On the front leg of a welding desk, the stop button and its neighbours sit in a recess so that a knee or sleeve is less likely to catch them. This part forms the recess.

Datum: centre of the opening in the leg, on the leg sheet's inner face; x across, y up the slope.

- The leg is 2 mm painted steel with an opening 78 × 290 mm. The recess joins its inner face.
- A button plate 74 × 286 × 2 mm lies in the recess, its back 15 mm behind the datum face.
- The plate is held by six M3 screws at x ±31, y −137, 0 and 137.
- Five operators stand at x 0, y −100 to 100, every 50 mm. Their bodies behind the plate are up to 31 mm wide and reach y ±119.
- The stop button is struck with the palm.
- 120 a year.

A shallow tray bent from one blank does this without tooling. I use 2 mm DC01, the same as the leg, so the two weld easily and take paint together.

The flat floor is 74 × 286 mm, exactly the plate's size. The walls turn up beyond it at a 2 mm inner radius, so the plate never rides on a bend. Inside, the walls stand 78 × 290 mm apart and line up with the leg's opening, leaving 2 mm around the plate. The rim stands 15 mm above the floor's face and butts against the leg.

A window of 48 × 256 mm clears all five bodies and leaves a ledge that backs the plate when the stop is struck. Six 4.6 mm holes in the ledge take the pilots of M3 weld nuts. Each wall stops 1 mm short of its corner, so neighbouring folds do not foul.

The model, in build123d:

```python
"""Button well. z = 0 is the back of the floor, 17 mm behind the brief's datum; z points out of the recess, toward the operator."""

from build123d import *

UP = (0, 0, 1)
SIDES = (-1, 1)
CUT = Mode.SUBTRACT
WELD_NUT_HOLE = {3: 4.6, 4: 6.1}
SHEET = 2
BUTTONS_W = 74
BUTTONS_H = 286
WELL_D = 15
BUTTON_SCREWS = [(s * (BUTTONS_W / 2 - 6), y * (BUTTONS_H / 2 - 6)) for s in SIDES for y in (-1, 0, 1)]


def outline(corners):
    """A face through corners (x, y) or (x, y, radius)."""
    face = Face(Wire.make_polygon([c[:2] for c in corners]))
    for x, y, radius in (c for c in corners if len(c) > 2):
        face = face.fillet_2d(radius, [face.vertices().sort_by_distance((x, y, 0))[0]])
    return face


def prism(plane, corners, length, mode=Mode.ADD):
    extrude(plane * outline(corners), length, dir=plane.z_dir, mode=mode)


def frame_of(x0, x1, y0, y1, *radius):
    return [(x, y, *radius) for x, y in ((x0, y0), (x1, y0), (x1, y1), (x0, y1))]


def centred(w, h, *radius, at=(0, 0)):
    return frame_of(at[0] - w / 2, at[0] + w / 2, at[1] - h / 2, at[1] + h / 2, *radius)


def bosses(points, way, d, length, mode=Mode.ADD):
    with Locations(*[Plane(p, z_dir=way) for p in points]):
        Cylinder(d / 2, length, align=(Align.CENTER, Align.CENTER, Align.MIN), mode=mode)


def holes(points, way, d, depth):
    bosses(points, way, d, depth, CUT)


def flange(a, b, angle, length, t, trim=(0, 0)):
    """Folds a flange up from the edge a to b of a sheet that lies on XY, left of that edge; trim shortens its tip at a and at b."""
    a, b = Vector(a), Vector(b)
    edge = Plane(a, x_dir=b - a, z_dir=UP)
    width, hinge = (b - a).length, Axis(a + Vector(0, 0, 2 * t), a - b)
    revolve(edge.location * (Plane.XZ * outline(frame_of(0, width, 0, t))), hinge, angle)
    leg = edge * outline([(0, 0), (trim[0], -length), (width - trim[1], -length), (width, 0)])
    add(Solid.extrude(leg, (0, 0, t)).rotate(hinge, angle))


def on_floor(points, z=0):
    return [(x, y, z) for x, y in points]


with BuildPart() as part:
    floor = centred(BUTTONS_W, BUTTONS_H)
    prism(Plane.XY, floor, SHEET)
    for a, b in zip(floor, floor[1:] + floor[:1]):
        relief = (Vector(b) - Vector(a)).normalized()
        flange(Vector(a) + relief, Vector(b) - relief, 90, WELL_D - SHEET, SHEET)
    prism(Plane.XY, centred(48, BUTTONS_H - 30, 5), SHEET, CUT)
    holes(on_floor(BUTTON_SCREWS), UP, WELD_NUT_HOLE[3], SHEET)

result = part.part
```
